This is the front half of a sorting robot's body cover, 900 a year, which keeps dust out and takes a 100 N shove on its side. Measured from the floor midway between the drive wheels (x forward, z up), it hangs under a plate at z = 140 by M4 screws at (50, ±164) and (168, ±154), meets the rear half at x = 0, and has its feet in upward-open grooves, 3.5 deep from z = 24.2, at |y| = 182.6 to 185.4, x up to 54. It continues the skin of the corner lights (below z = 61, beyond x = 90 and |y| = 92): sides at y = ±186 at z = 25, corners R95, end bowed R900 to x = 232, leaning in 3°; a skirt fills the end up to z = 34, sensors need a 70 x 62 view at z = 84 through an 80 x 72 pane, an antenna sits inside, and a toothed belt, out to x = 215, rises past the top edge at y = -104 and needs room to swing. Behind each side wall, 0.5 inside it, stands a wheel arch, R74 about x = 0, z = 65, which backs the wall when it is pushed in.

The cover must survive knocks and let radio through, so I mould it in PC-ABS with a 3 mm wall. The 3° lean doubles as draft, and only the sensor opening needs a slide.

A rim 22 mm wide along the top carries four bosses for M4 inserts, so the screws come from above. A rib on each side braces the wall against this rim. At the foot, a tongue 40 long and 2 thick on each side drops into the groove and stops the wall from springing outward. At the seam the inner part of the wall, 1.4 mm thick, runs 5 mm on behind the rear half, which hides the joint and keeps the two flush.

The end wall is bowed but the pane is flat, so the wall is thickened inside to a flat seat. Beside the toothed belt the upper edge is relieved to 1.3 mm over a height of 8 mm.

The part in build123d (millimetres):

```python
"""Front shell."""

from math import cos, radians, sin, sqrt, tan
from build123d import *

SHEET = 3.04
HALF_LENGTH, HALF_WIDTH, CORNER_R, BOW_R = 232, 186, 95, 900
SHELL_Z, END_Z, LEAN, SHELL_WALL = 25, 35, 3, 3  # the shell begins higher at the ends, over the bumpers
GAP = 0.3
DRAFT = 1
COVE_R = 1.5
LENS_TOP = 61
LENS_X = 90
LENS_Y = 92
WINDOW_W = 70
WINDOW_H = 62
WINDOW_R = 8
WINDOW_Z = 84
RIM_W, RIM_END, RIM_BOSS_D, RIM_SCREW_INSET, RIM_SCREW_X, RIM_SCREW_ANGLE = 22, 186, 10, 16, 50, 60
RIB_X, RIB_T, RIB_DEPTH, RIB_Z = 75, 1.8, 8, 95
LAP_L, LAP_PLAY, RIM_START = 5, 0.2, 25  # the front shell laps behind the rear one; the rim begins beyond the crown of the wheel arch
TONGUE_X, TONGUE, TONGUE_H, TONGUE_TAPER = 28, (40, 2), 3.5, 6  # under each shell's foot, into the sill
BELT_RELIEF_Y, BELT_RELIEF, BELT_RELIEF_WALL = -112, (36, 8), 1.3  # inside the front shell's upper edge, under the toothed belt
INSERT_L = 8
INSERT_HOLE = (2.44, 2.52)
TRAY_Z = 20
POST_L = 117
FLOOR_Z = TRAY_Z + SHEET
TOP_Z = FLOOR_Z + POST_L
PLATE_X = 193
SIDES = (1, -1)
HANG = (Align.CENTER, Align.CENTER, Align.MAX)
CORNER_Y = HALF_WIDTH - CORNER_R
CORNER_X = HALF_LENGTH - BOW_R + sqrt((BOW_R - CORNER_R) ** 2 - CORNER_Y ** 2)


def inset_at(z):
    """How far the leaning wall has come in at this height."""
    return (z - SHELL_Z) * tan(radians(LEAN))


def on_corner(radius, angle):
    return CORNER_X + radius * cos(radians(angle)), CORNER_Y + radius * sin(radians(angle))


def plan(inset, z=0, half_width=None, corner=None):
    """The body's outline: straight sides, bowed ends, round corners."""
    bow, r, y = BOW_R - inset, corner or CORNER_R - inset, half_width or HALF_WIDTH - inset
    hub = Vector(HALF_LENGTH - BOW_R, 0)
    centre = hub + Vector(sqrt((bow - r) ** 2 - (y - r) ** 2), y - r)
    meet = hub + (centre - hub).normalized() * bow
    with BuildSketch(Plane.XY.offset(z)) as outline:
        with BuildLine():
            for k in SIDES:
                Line((-centre.X, k * y), (centre.X, k * y))
                ThreePointArc((k * meet.X, meet.Y), (k * (hub.X + bow), 0), (k * meet.X, -meet.Y))
                for s in SIDES:
                    RadiusArc((k * centre.X, s * y), (k * meet.X, s * meet.Y), k * s * r)
        make_face()
    return outline.sketch


def drafted(outline, height, angle):
    """An outline drawn up, or down, with walls that lean in by this angle."""
    with BuildPart() as body:
        extrude(outline, amount=abs(height), dir=(0, 0, height))
        walls = [face for face in body.faces() if abs(face.normal_at().Z) < 0.5]
        draft(walls, Plane((0, 0, outline.vertices()[0].Z), z_dir=(0, 0, height)), angle)
    return body.part


def leaning(inset, low, high):
    """The body between two heights, this far inside its skin."""
    return drafted(plan(inset + inset_at(low), low), high - low, LEAN)


def flaring(inset, low, high, at=SHELL_Z):
    """A body that widens upward by the draft, and has this inset at the height named."""
    return drafted(plan(inset - (high - at) * tan(radians(DRAFT)), high), low - high, DRAFT)


def coved(hollow, end):
    """A moulding's hollow with the edge of its floor (0) or its roof (-1) rounded."""
    with BuildPart() as body:
        add(hollow)
        fillet(body.edges().group_by(Axis.Z)[end], COVE_R)
    return body.part


def corner_notch(low, high, inside=0.0):
    """The room of one corner's light, with sloping ends."""
    reach, slope = 200, (LENS_TOP - low) * tan(radians(LEAN))
    with BuildPart() as notch:
        with BuildSketch(Plane.XY.offset(low)):
            with Locations((LENS_X + inside - slope, LENS_Y + inside - slope)):
                Rectangle(reach, reach, align=Align.MIN)
        extrude(amount=high - low, taper=LEAN)
    return notch.part


def end_band(top):
    """The room of the skirt's band across an end, which carries the bumper."""
    with BuildPart() as band:
        with Locations((CORNER_X, 0, top)):
            Box(HALF_LENGTH, 2 * LENS_Y + 10, top - TRAY_Z, align=(Align.MIN, Align.CENTER, Align.MAX))
    return band.part


def end_seat(z):
    """The flat inside an end wall that the sensor window lies on; its z points inward."""
    x = HALF_LENGTH - SHELL_WALL - 1 - inset_at(z)
    return Plane((x, 0, z), x_dir=(0, 1, 0), z_dir=(-cos(radians(LEAN)), 0, -sin(radians(LEAN))))


RIM_SCREWS = [(RIM_SCREW_X, HALF_WIDTH - inset_at(TOP_Z) - RIM_SCREW_INSET), on_corner(CORNER_R - inset_at(TOP_Z) - RIM_SCREW_INSET, RIM_SCREW_ANGLE)]


def shell_half():
    """What both shells share: leaning wall, top rim with its bosses, ribs, tongues, and the notches for the lights and the bumper."""
    with BuildPart() as shell:
        add(leaning(0, SHELL_Z, TOP_Z))
        add(coved(leaning(SHELL_WALL, SHELL_Z, TOP_Z - SHELL_WALL), -1), mode=Mode.SUBTRACT)
        extrude(plan(inset_at(TOP_Z) + RIM_W, TOP_Z), amount=-SHELL_WALL, mode=Mode.SUBTRACT)
        for x, keep in ((RIM_END, Keep.TOP), (RIM_START, Keep.BOTTOM)):
            add(leaning(SHELL_WALL, SHELL_Z, TOP_Z).split(Plane.YZ.offset(x), keep), mode=Mode.SUBTRACT)
        split(bisect_by=Plane.YZ.offset(GAP))
        notch = corner_notch(SHELL_Z - 1, LENS_TOP)
        add([notch, notch.mirror(Plane.XZ)], mode=Mode.SUBTRACT)
        add(end_band(END_Z), mode=Mode.SUBTRACT)
        bosses = [(x, s * y) for x, y in RIM_SCREWS for s in SIDES]
        with Locations(Plane.XY.offset(TOP_Z - SHELL_WALL)), Locations(*bosses):
            Cone(RIM_BOSS_D / 2 - INSERT_L * tan(radians(DRAFT)), RIM_BOSS_D / 2, INSERT_L, align=HANG)
        with Locations(Plane.XY.offset(TOP_Z)), Locations(*bosses):
            Cone(*INSERT_HOLE, INSERT_L + 1, align=HANG, mode=Mode.SUBTRACT)
        top = TOP_Z - SHELL_WALL
        inner = lambda z, depth=0: HALF_WIDTH - SHELL_WALL - inset_at(z) - depth
        for s in SIDES:  # ribs
            ends = [(top, RIB_DEPTH, RIB_T), (RIB_Z, 1, 1)]
            loft([Plane((RIB_X, s * (inner(z) + (1 - depth) / 2), z)) * Face.make_rect(t, depth + 1) for z, depth, t in ends])
        with BuildSketch(Plane.XY.offset(SHELL_Z)):  # the tongues stand in the sills' grooves
            with Locations(*[(TONGUE_X, s * (inner(SHELL_Z) + TONGUE[1] / 2)) for s in SIDES]):
                Rectangle(*TONGUE)
        extrude(amount=-TONGUE_H, taper=TONGUE_TAPER)
    return shell.part


def seam_lap(play, start=GAP):
    """The inner half of both side walls, from x = start to behind the seam: the lap, or with its play the rebate."""
    with BuildPart() as lap:
        add(leaning((SHELL_WALL + LAP_PLAY) / 2 - play, SHELL_Z, TOP_Z))
        add(leaning(SHELL_WALL, SHELL_Z, TOP_Z), mode=Mode.SUBTRACT)
        with Locations((start, 0, 0)):
            Box(start - GAP + LAP_L + 2 * play, 2 * HALF_WIDTH, TOP_Z, align=(Align.MAX, Align.CENTER, Align.MIN), mode=Mode.INTERSECT)
    return lap.part


def belt_relief():
    """Room for the toothed belt's slack strand."""
    length, depth = BELT_RELIEF
    with BuildPart() as relief:
        with BuildSketch(Plane.XY.offset(TOP_Z)):
            with Locations((PLATE_X, BELT_RELIEF_Y)):
                Rectangle(HALF_LENGTH - PLATE_X, length, align=(Align.MIN, Align.CENTER))
        extrude(amount=-depth, taper=LEAN)
        add(flaring(inset_at(TOP_Z) + BELT_RELIEF_WALL, TOP_Z - depth, TOP_Z, TOP_Z), mode=Mode.INTERSECT)
    return relief.part


def end_opening(y, z, size, radius, outward=1):
    """A window through the end wall, with draft for its slide."""
    with BuildPart() as opening:
        with BuildSketch(Plane.YZ.offset(HALF_LENGTH)) as mouth:
            with Locations((y, z)):
                RectangleRounded(size[0] + 1, size[1] + 1, radius)
        extrude(amount=-15, taper=LEAN)
        extrude(mouth.sketch, amount=outward)
    return opening.part


with BuildPart() as shell:
    add(shell_half())
    add(seam_lap(0))
    add(belt_relief(), mode=Mode.SUBTRACT)
    add(leaning(SHELL_WALL / 2, END_Z, TOP_Z).split(end_seat(WINDOW_Z), Keep.BOTTOM))  # flat seat for the window
    add(end_opening(0, WINDOW_Z, (WINDOW_W, WINDOW_H), WINDOW_R), mode=Mode.SUBTRACT)

result = shell.part
```
